A dredge's slurry pump hangs on the end of a ladder made of two parallel tubes. This part is the pump's half of the joint, and it must come apart for service.

Datum: the pump shaft's axis.
- A pilot of 99.95 mm on the ladder's side centres the pump here.
- The discharge, 102.3 mm bore, lies 240 mm below.
- Behind the part, two pipes of 114.3 mm outside diameter lead to the pump, one on each centre.
- The ladder's face has eight 11 mm holes: 62 mm to each side, and 58 mm above and below each centre.
- A flat gasket lies between the faces.
- Load: 3.5 kN m of bending from pump and head, and 3.6 bar in the discharge.
- Under water, in grit.
- Quantity: 12 a year.

One plate across both pipes keeps their spacing and takes the bending as a couple. It is 12 mm S235, laser-cut to 184 × 412 mm with 20 mm corners, and welded to the two pipes.

The shaft's hole is bored to 100 mm after welding, in line with the pump's back plate, because weld pull would spoil a hole cut earlier. That leaves 0.05 mm on the pilot. The discharge hole matches the pipe's 102.3 mm bore, so no edge stands in the flow.

Eight M10 bolts stand round the two openings and press the gasket at both. If the joint tips about its lower edge, the top pair lies 384 mm away, and each of those bolts takes about 2.8 kN from the 3.5 kN m. Paint protects the plate, with the bored seat masked.

CAD program (FreeCAD, mm):

```python
"""Pump flange."""

import FreeCAD as App
import Part
from FreeCAD import Vector

M10_HOLE = 11
PIPE_D = 114.3
PIPE_T = 6
PIPE_V = -240
PIPE_BORE = PIPE_D - 2 * PIPE_T
FLANGE_T, FLANGE_W, FLANGE_END = 12, 184, 86
FLANGE_BOLTS = [(x, v + w) for x in (-62, 62) for v in (0, PIPE_V) for w in (-58, 58)]
PILOT_D = 100

thickness = FLANGE_T
shaft_hole = PILOT_D

flange = Part.makeBox(FLANGE_W, 2 * FLANGE_END - PIPE_V, thickness,
                      Vector(-FLANGE_W / 2, PIPE_V - FLANGE_END, 0))
flange = flange.makeFillet(20, [e for e in flange.Edges if e.BoundBox.ZLength > thickness / 2])

holes = [
    Part.makeCylinder(shaft_hole / 2, thickness + 2, Vector(0, 0, -1)),
    Part.makeCylinder(PIPE_BORE / 2, thickness + 2, Vector(0, PIPE_V, -1)),
]
holes += [Part.makeCylinder(M10_HOLE / 2, thickness + 2, Vector(x, y, -1)) for x, y in FLANGE_BOLTS]
flange = flange.cut(holes)

result = flange
Part.show(result)
```
